Lower half of a pool-cleaning robot: it collects the dirt and carries the wheels. Datum: pool floor under the centre, y along travel, mm.
- Cover: seats at z 76 on an oval rim, 340 × 360. Four latches, 56 wide, at rim points (±144, ±93), turn on 3 mm pins at z 62.5, 5.3 in from those points; each pin is knurled to about 3.2 at one end, which grips a lug. Up to 55 N each.
- Filter: rests at z 76 on an oval of 295 × 315, with a bay 52 wide round each wheel stem.
- Forks: 10 mm stems at (±135, 0) and (0, ±145), shoulder at z 55, clip at z 69. A 4.4 mm peg 17 from each stem reaches up to z 59; it holds the side forks straight and lets the end forks swing 2°, anticlockwise from above: the one at y −145 from straight, the one at y 145 from 2° askew. Turned half round, the first is held 2° askew and the second straight.
- Sealed pod: hangs in the middle, 116 across at z 76. A foam gasket under its flange presses the filter's inner ring, 118 to 124 across, onto the tray at z 76 with about 30 N.
- Suction flaps cover 90 × 15 slots at (48, −87) and (−48, 87). Three 2.9 mm screws, 38 apart along x, clamp each flap, the middle ones at (48, −73) and (−48, 73).
- Drains at (−76, −66) and (76, 66): under each hangs a silicone flap on two 3 mm nibs, 36 apart, at y −46 and 46; over each a 50 × 28 screen of 180 micron mesh is welded on.
- Scrapers: bars under the floor at (21, −109) and (−21, 109), each held by two prongs 3 thick, about 81 apart, that click over their sockets at z 28.
- Hold 2 L of dirt; drain when lifted, without losing sand.
- Chlorinated water, sun. 50,000 a year.

So many seats and bosses in one open bowl call for injection moulding, and sun and chlorine for ASA. The floor is 3.4 mm thick.

A collar round the pod rises to the filter's height and carries the filter's inner ring. It clears the pod by 0.7 mm all round; the gasket under the pod's flange shuts that gap, so dirty water can't pass beside the pod. The slots end in raised mouths at z 24, which give the flaps a flat seat. The drains stand at z 21, 4.6 mm above the inner floor. Only about 0.15 L of settled sand lies below that; the screens over the drains keep in the rest. But a deeper layer of sand covers the screens, and the water must then seep through it, which can take minutes instead of about 15 s. Draining with 2 L of sandy dirt in the tray is still to be tried.

An inner wall carries the filter and bends in round the stems; posts guide the frame onto it. Sleeves from the arches up to z 69 hold the stems. Each peg runs in a blind pocket under a hood, closed off from the suction. The pockets in which the end forks swing are about 0.6 mm wider than the peg, which gives 2° at 17 mm.

The latch bores run across the mould's draw, so a jig drills them at 3.1 mm.

The part in CadQuery (millimetres):

```python
"""Tray."""

import math
import cadquery as cq


def pos(x, y, z=0):
    return cq.Location((x, y, z))


def rot(angle):
    return cq.Location((0, 0, 0), (0, 0, 1), angle)


WALL = 3.4
HALF_WIDTH = 170
STRETCH = 10  # every oval of the body is this much longer, each way, than it is wide
SEAM_Z = 76  # cover on tray
PILOT = {2.9: 2.3, 3.5: 2.8}  # cored holes for thread-forming screws
FLOOR_Z = 13
BOWL = [(135, FLOOR_Z), (143, 24), (151, 38), (157, 52), (160.5, 66)]  # half width, height
SKIRT_Z = BOWL[-1][1]
LEDGE_Z = 69  # floor of the rim, and top of the stems' sleeves
FILTER_Z, SEAT_HALF, SEAT_T = SEAM_Z, 147.3, 2.3  # the inner wall, on which the filter lies
RIM_T = 2.5
COLLAR_R = 60  # opening for the pod
ARCH_Z, ARCH_TOP, ARCH_FOOT, ARCH_R = 55, 30, 46, 6  # wheel arch: height, half widths, corner
WELL_BACK, WELL_R = 33, 80  # behind the stem
NOTCH_HALF, NOTCH_BACK, NOTCH_R = 26, 29, 14  # the filter's notch round each stem
GUIDE_X, GUIDE_W, GUIDE_L = 9, 2.4, 3  # two posts in each notch
INLET_X, INLET_Y, INLET_L, INLET_W, INLET_Z = 48, 87, 90, 15, 24  # suction slots: together they sweep 186, and reach out past the leading scraper
STRIP_Y = 73
STRIP_PITCH = 38
SCRAPER_X = 21
SCRAPER_Y = 109
PRONG_X = 42
PRONG_Z = 28
BAR_T = 3
DRAIN_X, DRAIN_Y, DRAIN_L, NIB_Y, NIB_PITCH, NIB_D = -76, -62, 44, 16, 36, 3
DRAIN_ROWS, DRAIN_W, DRAIN_Z = (-12, -4, 4), 6, 21  # the drains stand clear of a thin layer of sand, and empty the tray in about 15 s
LATCH_AT, LATCH_TURN = (144, 93), 60
LATCH_W, LATCH_GAP, LUG_T, LUG_DRILL = 56, 0.5, 3.5, 3.1
LUG_X = LATCH_W / 2 + LATCH_GAP + LUG_T / 2
PIVOT_Y = -5.3
PIVOT_Z = 62.5
LATCH_BACK = -8
STEM_X = 135  # the end stems stand STRETCH further out
STEM_D = 10
PEG_Y, PEG_D, PEG_H = 17, 4.4, 4
STEER, SKEW = 2, 2  # an end fork's swing in its slot; the angle at which a leading wheel runs an arc of 4 m
SLOT_FROM, LOCK_AT = (0, SKEW), (SKEW, 0)  # front and rear: where the slot begins, and where a fork that is turned half round is held
ENDS = [rot(0), rot(180)]
END_STEMS = [turn * pos(0, -STEM_X - STRETCH) for turn in ENDS]  # -y of each points outward
SIDE_STEMS = [turn * pos(STEM_X, 0) * rot(90) for turn in ENDS]
FORKS = [at * rot(angle) for at, angle in zip(END_STEMS + SIDE_STEMS, (*SLOT_FROM, 90, 90))]  # the axles lie along x of each
LATCHES = [pos(i * LATCH_AT[0], j * LATCH_AT[1]) * rot(90 - j * 90 - i * j * LATCH_TURN) for i, j in ((1, -1), (-1, -1), (-1, 1), (1, 1))]


def tan(degrees):
    return math.tan(math.radians(degrees))


def post(radius, root, tip, draft=1.0):
    """A round boss or core pin along z, with that radius at its root, drafted toward its tip."""
    length = abs(tip - root)
    return cq.Solid.makeCone(radius, radius - length * tan(draft), length, cq.Vector(0, 0, root), cq.Vector(0, 0, tip - root))


def rectangle(width, length, corner=0.0):
    sketch = cq.Sketch().rect(width, length)
    return sketch.vertices().fillet(corner) if corner else sketch


def slab(width, length, root, tip, corner=0.0, draft=1.0):
    """A rib, pad or pocket along z, with those sizes at its root, drafted toward its tip."""
    less = abs(tip - root) * tan(draft)
    foot = rectangle(width, length, corner)
    top = rectangle(width - 2 * less, length - 2 * less, corner - less if corner else 0)
    return cq.Workplane().placeSketch(foot.moved(pos(0, 0, root)), top.moved(pos(0, 0, tip))).loft(ruled=True).val()


def bore(diameter, start, end):
    return cq.Solid.makeCylinder(diameter / 2, abs(end - start), cq.Vector(0, 0, start), cq.Vector(0, 0, end - start))


def pilot(screw, mouth, end):
    """The cored hole for a thread-forming screw."""
    return post(PILOT[screw] / 2 + 0.05, mouth, end, 0.55)


def oval(rows):
    """An oval body through rows of (half width, height)."""
    return cq.Solid.makeLoft([cq.Wire.makeEllipse(half + STRETCH, half, cq.Vector(0, 0, z), cq.Vector(0, 0, 1), cq.Vector(0, 1, 0)) for half, z in rows])


def group(shapes):
    return cq.Workplane().newObject(shapes)


def copies(shape, places):
    return group([shape.moved(place) for place in places])


def latch_gap(back, wall=0.0):
    """The room for one latch in the tray's rim, open downward."""
    return slab(LATCH_W + 2 * (LATCH_GAP + wall) + 0.4, 40 + 2 * wall, PIVOT_Z - 6, SEAM_Z + 2, 0, 0.7 - 1.4 * bool(wall)).moved(pos(0, back + 19.7))


def wheel_well(wall):
    """The arch for one wheel, about its stem; it opens toward -y."""
    flare = (ARCH_FOOT - ARCH_TOP) / (ARCH_Z - FLOOR_Z)
    top, foot = ARCH_TOP + wall * (1.07 - flare), ARCH_FOOT + 1.07 * wall + 3 * flare
    return (
        cq.Workplane("XZ", origin=(0, 60, 0))
        .polyline([(-foot, FLOOR_Z - 3), (foot, FLOOR_Z - 3), (top, ARCH_Z + wall), (-top, ARCH_Z + wall)])
        .close()
        .extrude(120)
        .edges("|Y and >Z")
        .fillet(ARCH_R + wall)
        .intersect(cq.Workplane(obj=post(WELL_R + wall, FLOOR_Z - 4, ARCH_Z + 8, 2).moved(pos(0, WELL_BACK - WELL_R))))
        .val()
    )


def tray_room(wall):
    """The room inside the bowl, between the four wheel wells."""
    rows = [(half - wall * (1.2 - 0.045 * k), z) for k, (half, z) in enumerate(BOWL)] + [(BOWL[-1][0] - wall + 1.2, SKIRT_Z + 14)]
    below = cq.Workplane(origin=(0, 0, FLOOR_Z + wall)).rect(500, 500).extrude(-20)
    return cq.Workplane(obj=oval(rows)).cut(below).cut(copies(wheel_well(wall), END_STEMS + SIDE_STEMS))


def prong_places():
    return [turn * pos(SCRAPER_X + side * (PRONG_X - 1.7), -SCRAPER_Y) for turn in ENDS for side in (1, -1)]


def strip_places():
    return [turn * pos(INLET_X + k * STRIP_PITCH, -STRIP_Y) for turn in ENDS for k in (-1, 0, 1)]


def drain_places():
    return [turn * pos(DRAIN_X, DRAIN_Y + DRAIN_ROWS[1]) for turn in ENDS]


def drain_outline(margin):
    """Length and width of one drain's three slots, with that margin round them."""
    return DRAIN_L + 2 * margin, DRAIN_ROWS[-1] - DRAIN_ROWS[0] + DRAIN_W + 2 * margin


def guide_places():
    return [at * pos(side * GUIDE_X, NOTCH_BACK - GUIDE_L / 2 - 0.1) for at in END_STEMS + SIDE_STEMS for side in (1, -1)]


def peg_pockets():
    """Place and width of each blind pocket for a fork's peg: the two slots, the two that hold an end fork turned half round, and those of the side forks."""
    slots = [(at * rot(start + STEER / 2), PEG_D + PEG_Y * math.radians(STEER)) for at, start in zip(END_STEMS, SLOT_FROM)]
    return slots + [(at, PEG_D + 0.1) for at in [stem * rot(180 + angle) for stem, angle in zip(END_STEMS, LOCK_AT)] + FORKS[2:]]


def rim_trough(wall):
    """The room inside the rim, which steps in behind each latch."""
    room = oval([(HALF_WIDTH - wall - 0.2, SKIRT_Z + (LEDGE_Z - SKIRT_Z) * wall / RIM_T), (HALF_WIDTH - wall + 0.1, SEAM_Z + 4)])
    return cq.Workplane(obj=room).cut(copies(latch_gap(LATCH_BACK, wall).moved(pos(0, 0, 3)), LATCHES))


def tray_moulding():
    floor, roof, stems = FLOOR_Z + WALL / 2, ARCH_Z + WALL / 2, END_STEMS + SIDE_STEMS
    inlets = [turn * pos(INLET_X, -INLET_Y) for turn in ENDS]
    pads = (  # a low panel beside each lug
        cq.Workplane()
        .union(copies(slab(25, 60, SKIRT_Z + 1, SKIRT_Z - 11, 0, 3), [at * pos(side * (LUG_X + 13), 0) for at in LATCHES for side in (1, -1)]))
        .intersect(cq.Workplane(obj=oval([(half + 0.8, z) for half, z in BOWL])))
    )
    seat = (  # the inner wall carries the filter, and bends in round each stem
        cq.Workplane(obj=cq.Solid.makeLoft([filter_outline(-0.6, INLET_Z + 6), filter_outline(0, FILTER_Z)], True))
        .cut(cq.Workplane(obj=cq.Solid.makeLoft([filter_outline(SEAT_T + 0.6, INLET_Z + 6), filter_outline(SEAT_T, FILTER_Z)], True)))
        .union(group([slab(width + 5.4, 17.6, roof - 0.5, ARCH_Z + PEG_H + 3.2).moved(at * pos(0, PEG_Y - 3)) for at, width in peg_pockets()]))  # hoods shut the pegs' pockets off from the suction
        .intersect(tray_room(WALL / 2))
        .union(copies(slab(GUIDE_W, GUIDE_L, roof, FILTER_Z + 4, 0, 0.6), guide_places()))  # posts lead it onto its seat
        .union(copies(slab(GUIDE_W, GUIDE_L, roof, FILTER_Z, 0, 0.6).moved(pos(0, SEAT_T / 2)), guide_places()))  # under the seat they are one with the wall
    )
    ribs = (  # small ribs stiffen the rim
        cq.Workplane()
        .union(copies(slab(1.6, 40, LEDGE_Z - 1, LEDGE_Z + 3.5).moved(pos(0, -172)), [rot(turn + side * angle) for turn in (0, 180) for side in (1, -1) for angle in (5, 14, 23, 32, 41, 76, 85)]))
        .intersect(cq.Workplane(obj=oval([(HALF_WIDTH - 1, SKIRT_Z), (HALF_WIDTH - 1, SEAM_Z)])))
        .cut(cq.Workplane(obj=oval([(BOWL[-1][0], SKIRT_Z), (BOWL[-1][0] + 1, SEAM_Z)])))
    )
    return (
        cq.Workplane(obj=oval(BOWL))
        .edges("<Z")
        .fillet(3)
        .union(pads)
        .union(cq.Workplane(obj=oval([(HALF_WIDTH - 0.4, SKIRT_Z), (HALF_WIDTH, SEAM_Z)])))
        .union(copies(slab(LUG_T + 0.6, 11.6, SEAM_Z - 0.5, PIVOT_Z - 4).moved(pos(0, -7.4)), [at * pos(side * (LUG_X - 0.3), 0) for at in LATCHES for side in (1, -1)]))
        .cut(copies(wheel_well(0), stems))
        .cut(copies(latch_gap(LATCH_BACK), LATCHES))
        .cut(rim_trough(RIM_T))
        .cut(tray_room(WALL))
        .union(seat)
        .union(ribs)
        .union(copies(post(STEM_D / 2 + 3, roof, LEDGE_Z), stems))  # sleeves for the stems
        .union(cq.Workplane(obj=post(COLLAR_R + WALL + 0.1, floor, FILTER_Z, 1.1)))  # collar
        .union(copies(slab(INLET_L + 5.2, INLET_W + 5.2, floor, INLET_Z, 5.6), inlets))  # valve seats and their bosses
        .union(copies(post(3.4, floor, INLET_Z), strip_places()))
        .union(copies(slab(2 * STRIP_PITCH, 2, floor, INLET_Z), strip_places()[1::3]))
        .union(copies(slab(8, 7.8, floor, PRONG_Z, 2), prong_places()))  # sockets for the scrapers
        .union(copies(slab(*drain_outline(3.2), floor, DRAIN_Z, 5.2), drain_places()))  # drains
        .cut(cq.Workplane(obj=post(COLLAR_R, FLOOR_Z, FILTER_Z, 1.1)))
        .cut(copies(slab(INLET_L + 0.4, INLET_W + 0.4, FLOOR_Z, INLET_Z, 3.2), inlets))
        .cut(copies(pilot(2.9, INLET_Z, FLOOR_Z + WALL), strip_places()))
        .cut(copies(slab(3.9, BAR_T + 0.6, FLOOR_Z, PRONG_Z, 0, 0.6), prong_places()))
        .cut(copies(post(STEM_D / 2 + 0.27, ARCH_Z, LEDGE_Z, 0.55), stems))
        .cut(group([slab(width + 0.1, 12, ARCH_Z, ARCH_Z + PEG_H + 0.6, 0, 0.8).moved(at * pos(0, PEG_Y - 3)) for at, width in peg_pockets()]))
        .cut(copies(slab(DRAIN_L, DRAIN_W, FLOOR_Z, DRAIN_Z, DRAIN_W / 2 - 0.5), [turn * pos(DRAIN_X, DRAIN_Y + y) for turn in ENDS for y in DRAIN_ROWS]))
        .cut(copies(bore(NIB_D, FLOOR_Z, FLOOR_Z + WALL), [turn * pos(DRAIN_X + side * NIB_PITCH / 2, DRAIN_Y + NIB_Y) for turn in ENDS for side in (1, -1)]))
    )


def latch_bore(diameter, start, end):
    return bore(diameter, start, end).moved(cq.Location((0, PIVOT_Y, PIVOT_Z), (0, 1, 0), 90))


def filter_bay(inset, stem, along, across):
    """The edges of the bay round a stem on -y, and the oval's angle, from -y, at which the bay's rounded lip meets it."""
    side, corner, lip = NOTCH_HALF + inset, NOTCH_R + inset, 12 - inset
    back = -(stem - NOTCH_BACK - inset)
    angle, slope = 0.0, across
    for _ in range(30):  # the lip touches both the oval and the bay's straight side
        angle = math.asin((side + lip) / (across - lip * along / slope))
        slope = math.hypot(along * math.sin(angle), across * math.cos(angle))
    x, y = across * math.sin(angle), -along * math.cos(angle)
    lip_y = y + lip * across * math.cos(angle) / slope
    points = [
        cq.Vector(*p)
        for p in (
            (-x, y),
            (-side, lip_y),
            (-side, back - corner),
            (corner - side, back),
            (side - corner, back),
            (side, back - corner),
            (side, lip_y),
            (x, y),
        )
    ]
    edges = [
        cq.Edge.makeTangentArc(points[0], cq.Vector(across * math.cos(angle), -along * math.sin(angle)), points[1]),
        cq.Edge.makeLine(points[1], points[2]),
        cq.Edge.makeTangentArc(points[2], cq.Vector(0, 1), points[3]),
        cq.Edge.makeLine(points[3], points[4]),
        cq.Edge.makeTangentArc(points[4], cq.Vector(1, 0), points[5]),
        cq.Edge.makeLine(points[5], points[6]),
        cq.Edge.makeTangentArc(points[6], cq.Vector(0, -1), points[7]),
    ]
    return edges, math.degrees(angle)


def filter_outline(inset, z):
    """The oval of the filter's seat at that height, with a bay round each stem, and that much inside the seat's outer edge."""
    half = SEAT_HALF - inset
    end = filter_bay(inset, STEM_X + STRETCH, half + STRETCH, half)
    side = filter_bay(inset, STEM_X, half, half + STRETCH)
    edges = []
    for turn, (bay, start), (_, stop) in ((0, end, side), (90, side, end), (180, end, side), (270, side, end)):
        edges += [edge.moved(rot(turn)) for edge in bay]
        edges.append(cq.Edge.makeEllipse(half + STRETCH, half, cq.Vector(0, 0, 0), cq.Vector(0, 0, 1), cq.Vector(0, -1, 0), turn + start, turn + 90 - stop))
    return cq.Wire.assembleEdges(edges).moved(pos(0, 0, z))


result = tray_moulding().cut(copies(latch_bore(LUG_DRILL, -LUG_X - 3, LUG_X + 3), LATCHES))
```
